Under the tail of a quadcopter, a hatch gives access to the radio receiver. Its cover also has to carry the receiver and keep it in place. Datum: the hatch's centre at the plate's underside; y to the tail, z up, in mm.

- Hatch: 13.4 wide, 28.6 long, corner radius 1.5, in a plate 2.5 thick.
- Another plate lies above, its underside at z = 8.5.
- M2 threads in the lower plate at (±9.8, 4.8).
- Receiver: 25 x 13 x 6, with leads and antenna leaving at its ends.
- The owner should see the receiver's status light with the cover on.
- Cover and screw heads may hang at most 5 below the plate.
- Load: the receiver's own weight, and grass or grit in a landing.
- 10,000 a year.

The status light asks for a translucent plastic, and grit for a tough one: polycarbonate, injection moulded at this volume.

The lid is 1.5 mm thick and laps the hatch by 1.5 mm all round. With 2 mm screw heads it hangs 3.5 mm below the plate. Two ears carry the M2 screws through 2.2 mm holes.

A rim, 2.3 mm high and 1.4 mm wide, enters the hatch with 0.2 mm of play. The receiver lies on it, which leaves 8.5 - 2.3 = 6.2 mm for its 6 mm of height. Inside the rim the lid is a plain pane, so the light shows through one thickness.

Two lugs at each end stand 6 mm high and lead the cover into the hatch. They are 25.4 mm apart lengthwise, so a 25 mm receiver cannot slide endwise, and the 4 mm gap in each pair passes leads and antenna. Their tips are chamfered, and the inner corners at the foot of the rim are rounded by 0.3 mm, because polycarbonate cracks from sharp ones.

The part in CadQuery (millimetres):

```python
"""Receiver cover."""

import cadquery as cq

M2_CLEAR = 2.2


def pair(x, y):
    return [(x, y), (-x, y)]


def rounded(width, length, radius):
    return cq.Sketch().rect(width, length).vertices().fillet(radius)


BAY_Y = 50.8
COVER_SCREWS = pair(9.8, BAY_Y)  # their tips stand in the bay, on each side of the receiver
HATCH_W, HATCH_L, HATCH_R, HATCH_Y = 13.4, 28.6, 1.5, 46  # a 25 x 13 x 6 receiver goes in through it, on the cover
DRAFT = 1
COVER_T, COVER_LAP, COVER_EAR_D, COVER_PLAY, COVER_R, COVER_LEAD = 1.5, 1.5, 5.6, 0.2, 0.3, 0.3
COVER_RIM_H, COVER_RIM_W, PANE_R = 2.3, 1.4, 0.8  # the receiver lies on the rim, with 6.2 to the middle plate
STOP_W, STOP_R, STOP_H, WIRE_GAP = 10, 0.5, 6, 4  # lugs at its ends, 25.4 apart; leads and antenna pass between them

ears = [(x, y - HATCH_Y) for x, y in COVER_SCREWS]
ear_x, ear_y = ears[0]
ear_low, ear_high = ear_y - COVER_EAR_D / 2, ear_y + COVER_EAR_D / 2
lid_x, lid_y, lid_r = HATCH_W / 2 + COVER_LAP, HATCH_L / 2 + COVER_LAP, HATCH_R + COVER_LAP
neck_r = 1  # where the ears meet the lid

cover = (
    cq.Workplane("XY")
    .moveTo(lid_r - lid_x, -lid_y)
    .hLineTo(lid_x - lid_r)
    .tangentArcPoint((lid_r, lid_r))
    .vLineTo(ear_low - neck_r)
    .tangentArcPoint((neck_r, neck_r))
    .hLineTo(ear_x)
    .tangentArcPoint((0, COVER_EAR_D))
    .hLineTo(lid_x + neck_r)
    .tangentArcPoint((-neck_r, neck_r))
    .vLineTo(lid_y - lid_r)
    .tangentArcPoint((-lid_r, lid_r))
    .hLineTo(lid_r - lid_x)
    .tangentArcPoint((-lid_r, -lid_r))
    .vLineTo(ear_high + neck_r)
    .tangentArcPoint((-neck_r, -neck_r))
    .hLineTo(-ear_x)
    .tangentArcPoint((0, -COVER_EAR_D))
    .hLineTo(-lid_x - neck_r)
    .tangentArcPoint((neck_r, -neck_r))
    .vLineTo(lid_r - lid_y)
    .tangentArcPoint((lid_r, -lid_r))
    .close()
    .extrude(-COVER_T, taper=DRAFT)
)

inset = COVER_PLAY + COVER_RIM_W
opening = (
    cq.Workplane("XY")
    .placeSketch(rounded(HATCH_W - 2 * inset, HATCH_L - 2 * inset, PANE_R))
    .extrude(COVER_RIM_H, taper=-DRAFT)
)
rim = (
    cq.Workplane("XY")
    .placeSketch(rounded(HATCH_W - 2 * COVER_PLAY, HATCH_L - 2 * COVER_PLAY, HATCH_R - COVER_PLAY))
    .extrude(COVER_RIM_H, taper=DRAFT)
    .cut(opening)
)

# End lugs: they lead the cover into the hatch and shut the receiver in
stops = (
    cq.Sketch()
    .rarray((STOP_W + WIRE_GAP) / 2, HATCH_L - 2 * COVER_PLAY - COVER_RIM_W, 2, 2)
    .rect((STOP_W - WIRE_GAP) / 2, COVER_RIM_W)
    .reset()
    .vertices()
    .fillet(STOP_R)
    .reset()
)
lugs = cq.Workplane("XY").placeSketch(stops).extrude(STOP_H, taper=DRAFT)

cover = cover.union(rim).union(lugs)

# Both feet of the rim
cover = cover.edges(
    cq.selectors.BoxSelector(
        (-HATCH_W / 2, -HATCH_L / 2, -0.1), (HATCH_W / 2, HATCH_L / 2, 0.1), boundingbox=True
    )
).fillet(COVER_R)
cover = cover.faces(">Z").edges().chamfer(COVER_LEAD)
cover = cover.pushPoints(ears).hole(M2_CLEAR)

result = cover
```
